A 12 kg battery slides straight down into a drone and must click in place, then come free with one thumb and no tools. The datum lies midway between two M4 threads, 18 mm apart, in the top face of the frame; the battery's side wall stands 12 mm away, parallel to the line of the threads, and carries a step 16 mm wide that comes 4.5 mm out from the wall, with its top 50.5 mm above the frame. The frame's face leans 1° to the battery's path, along the line of the threads, so the middle of the step's top lies 0.9 mm from the datum toward the drone's nose (-x in the program). The latch has to resist a lift equal to the battery's weight, 120 N, through rain, dust and chemicals and several battery changes an hour; yearly need is 40,000.

One strip can be spring, hook and thumb tab at once, so I stamp it from 0.76 mm stainless 301 and bend it twice.

The foot takes two M4 screws. The leaf rises 0.8 mm off the battery's wall, and its 18 mm window drops over the step, with 0.4 mm of play above. The tab on top flares 30° away from the battery: the step pushes it aside on the way down, and a thumb does the same to release it.

To pass the step, the leaf bends 3.7 mm. The leaf is 32 mm wide, with rails of 6.1 and 7.9 mm beside the window, which follows the step off centre. Rails, lower leaf and the foot as far as the screw heads all give, so that takes about 12 N. The highest stress is in the rails at the window's lower edge: 12.2 N × 31 mm / 1.35 mm³ = 280 MPa, which spring-hard 301 bears repeatedly.

A 120 N lift bends the foot beside the screw heads, over a lever of 7 mm. That gives about 270 MPa.

The part in build123d (millimetres):

```python
"""Battery latch. A spring leaf on the rear crossframe: the pack pushes its tab aside going down, and a thumb does to lift it out."""

import math
from build123d import *

def tan(angle):
    return math.tan(math.radians(angle))


def polar(r, angle):
    return r * math.cos(math.radians(angle)), r * math.sin(math.radians(angle))


def both(size):
    return -size, size


CLEAR = {2.9: 3.2, 3: 3.4, 3.5: 3.9, 4: 4.5, 4.2: 4.5, 5: 5.5, 6: 6.6}  # clearance holes
Z = Vector(0, 0, 1)
CUT = Mode.SUBTRACT
REAR_PITCH = 3
REAR = Pos(284, 0, 637) * Rot(0, REAR_PITCH, 0)
FRAME_EDGE = -35
FRAME_DRAFT = 1
FRAME_HALF = 38
BATTERY = REAR * Pos(-119, 0, 0)
PACK_RIM = 62
CATCH_X = 112
CATCH_HALF = 8
CATCH_TOP = 88
LATCH_T, LATCH_HALF, LATCH_BEND, LATCH_Y, LATCH_SCREWS = 0.76, 16, 4.6, 60, both(9)
LATCH_HEEL, LATCH_LEAF, LATCH_H, LATCH_TAB, LATCH_FLARE = 6, -11.2, 60, 15, 30  # from the latch's screws


def point(place, *xyz):
    return (place * Pos(*xyz)).position


def outline(*corners):
    """A flat face through corners (x, y) or (x, y, radius)."""
    spots, ends, edges = [Vector(c[0], c[1]) for c in corners], [], []
    for k, (corner, p) in enumerate(zip(corners, spots)):
        back, on = (spots[k - 1] - p).normalized(), (spots[(k + 1) % len(spots)] - p).normalized()
        radius, half = corner[2] if len(corner) > 2 else 0, math.radians(back.get_angle(on)) / 2
        ends.append((p + back * radius / math.tan(half), p + on * radius / math.tan(half)))
        if radius:
            edges.append(Edge.make_three_point_arc(ends[k][0], p + (back + on).normalized() * (radius / math.sin(half) - radius), ends[k][1]))
    edges += [Edge.make_line(ends[k - 1][1], a) for k, (a, _) in enumerate(ends) if (a - ends[k - 1][1]).length > 1e-5]
    face = Face(Wire(edges))
    return face if face.normal_at().Z > 0 else outline(*corners[::-1])


def oblong(x0, x1, y0, y1, radius=0):
    return outline((x0, y0, radius), (x1, y0, radius), (x1, y1, radius), (x0, y1, radius))


def prism(face, plane, height, draft=0):
    """The face stood on the plane; it narrows by draft on its way to height, which may be negative."""
    solid = Solid.extrude_taper(face, (0, 0, abs(height)), draft) if draft else Solid.extrude(face, (0, 0, abs(height)))
    return (solid if height > 0 else solid.mirror(Plane.XY)).moved(plane.location)


def slab(face, plane, half, draft=0):
    """A prism to both sides of its parting plane."""
    if not draft:
        return prism(face, plane.offset(-half), 2 * half)
    return prism(face, plane, half, draft).fuse(prism(face, plane, -half, draft))


def rod(at, way, d, length, draft=0):
    plane = Plane(Vector(at), z_dir=way)
    return Solid.make_cone(d / 2, d / 2 - length * tan(draft), length, plane) if draft else Solid.make_cylinder(d / 2, length, plane)


def flange_face(x, y, up):
    """A place on a crossframe's drafted upper (1) or lower (-1) face, with z pointing out of it."""
    return Pos(x, y, up * (FRAME_HALF - (x - FRAME_EDGE) * tan(FRAME_DRAFT))) * Rot(90 - 90 * up, 0, 0) * Rot(0, FRAME_DRAFT, 0)


def latch_place():
    return REAR * flange_face(point(REAR.inverse() * BATTERY, CATCH_X, 0, 0).X, LATCH_Y, 1)


def latch_window():
    """Its ends along the leaf's width, and its lower and upper edge."""
    x, _, z = point(latch_place().inverse() * BATTERY, CATCH_X, 0, CATCH_TOP)
    return x - CATCH_HALF - 1, x + CATCH_HALF + 1, z - (CATCH_TOP - PACK_RIM) - 5, z + 0.4


t, r, (out, up) = LATCH_T, LATCH_BEND, polar(1, 90 - LATCH_FLARE)
tip = LATCH_LEAF + LATCH_TAB * out, LATCH_H + LATCH_TAB * up
with BuildPart() as latch:
    add(slab(outline((LATCH_HEEL, 0), (LATCH_LEAF, 0, r + t), (LATCH_LEAF, LATCH_H, r + t), tip, (tip[0] + t * up, tip[1] - t * out),
                     (LATCH_LEAF + t, LATCH_H - t * tan(LATCH_FLARE / 2), r), (LATCH_LEAF + t, t, r), (LATCH_HEEL, t)), Plane.YZ, LATCH_HALF))
    add([prism(oblong(*latch_window(), 0.8), Plane.XZ, 20), *(rod((x, 0, 0), Z, CLEAR[4], t) for x in LATCH_SCREWS)], mode=CUT)

result = latch.part
```
